Two AAA cells lie side by side, head to tail, in a remote. At one end they must be joined in series, by a piece that presses on one plus and one minus pole.

Measure from the top of a plastic boss, 4.4 mm across with a 1.6 mm hole, midway between the cells. The cell axes lie 12.6 mm below it and 5.5 mm to each side. The cells' ends stand 3.65 mm outward of the boss's axis with typical 44.3 mm cells; the shortest are 0.8 mm shorter. The pocket's end wall is at 7 mm. Its roof, 5.9 to 7.2 mm below the boss's top, has a slot over each cell end, from 3.05 to 6.65 mm outward and 6.5 mm wide. With no cell in, nothing below the roof may reach further in than 2.5 mm outward of the boss's axis.

Current is 30 mA, with peaks of 90. It must resist tarnish and keep pressing for years. Make 100,000 a year.

Spring and conductor can be one strip: 0.4 mm phosphor bronze, stamped and bent, then nickel plated against tarnish.

A flat foot, 6 × 17 mm, lies on the boss under one 2 mm screw. From it two leaves, 6 mm wide, go down through the roof's slots, one to each cell. They lean 6° toward the cells and touch them with a rounded nose. Below the nose each leaf turns away for 2.5 mm, so a cell pushed in from below slides past the tip.

Before fitting, the leaves are bent a further 4.5° inward. Over 13 mm that is 1 mm of spring travel, and it keeps the free noses just outside the inward limit.

With a rigid foot, 1 mm would give 5 N a leaf and 5 × 13/0.16 = 406 MPa at the bend, which spring-temper strip bears. The foot gives too, so the real force is nearer 2.6 N, to be measured.

CAD program (OpenSCAD, mm):

```openscad
/* Bridge contact, drawn as it sits with the cells in, so without the leaves' further bend of 4.5 degrees.
   The centre of the boss's top is at X 18.5, Y 0, Z 19.5. X points outward, Z up. */

$fn = 96;
eps = 0.01;

R_CLEAR = 2.3;
CELL_L = 44.3;
CELL_PITCH = 11;
CELL_Z = 6.9;
CONTACT_T = 0.4;
CONTACT_W = 6;
CONTACT_Z = 19.5;
CONTACT_SCREW_X = 18.5;
CONTACT_R = 0.8;
CONTACT_LEAN = 6;
CONTACT_FLARE = 40;
CONTACT_TIP = 2.5;

mid_r = CONTACT_R + CONTACT_T / 2;
out = CONTACT_FLARE - CONTACT_LEAN;
tail_x = CONTACT_SCREW_X - CONTACT_W / 2;
plate_end = CONTACT_SCREW_X + CONTACT_W / 2;

function polar(radius, degrees) = radius * [cos(degrees), sin(degrees)];

function arc(centre, radius, from, to, steps = 32) =
    [for (i = [0 : steps]) centre + polar(radius, from + (to - from) * i / steps)];

function reverse(points) = [for (i = [len(points) - 1 : -1 : 0]) points[i]];

// The contact's corner points on its middle line, in X and Z: knee, nose and tip. The nose's outside touches the cell.
lift = mid_r * tan(CONTACT_FLARE / 2);
nose_centre = [CELL_L / 2 + CONTACT_R + CONTACT_T, CELL_Z];
nose = nose_centre + polar(mid_r, 180 - CONTACT_LEAN) + polar(lift, 270 - CONTACT_LEAN);
foot_z = CONTACT_Z + CONTACT_T / 2;
knee = [nose.x + (foot_z - nose.y) * tan(CONTACT_LEAN), foot_z];
tip = nose + polar(CONTACT_TIP, 270 + out);

// The bend at the knee turns through 90 degrees and the lean.
knee_centre = knee - [mid_r * tan((90 + CONTACT_LEAN) / 2), mid_r];

// One face of the strip, at distance s from its middle line, from tail to tip.
function face(s) = concat(
    [[tail_x, foot_z + s]],
    arc(knee_centre, mid_r + s, 90, -CONTACT_LEAN),
    arc(nose_centre, mid_r - s, 180 - CONTACT_LEAN, 180 + out),
    [tip + polar(s, out)]
);

module contact_leaf(width) {
    rotate([90, 0, 0])
        linear_extrude(width, center = true)
            polygon(concat(face(CONTACT_T / 2), reverse(face(-CONTACT_T / 2))));
}

difference() {
    contact_leaf(CELL_PITCH + CONTACT_W);

    // gap between the two leaves, up to the plate
    gap = CELL_PITCH - CONTACT_W;
    translate([plate_end, -gap / 2, 0])
        cube([knee.x - plate_end + CONTACT_TIP, gap, CONTACT_Z + CONTACT_T + 1]);

    // screw hole
    translate([CONTACT_SCREW_X, 0, CONTACT_Z - 1])
        cylinder(d = R_CLEAR, h = 2);
}
```
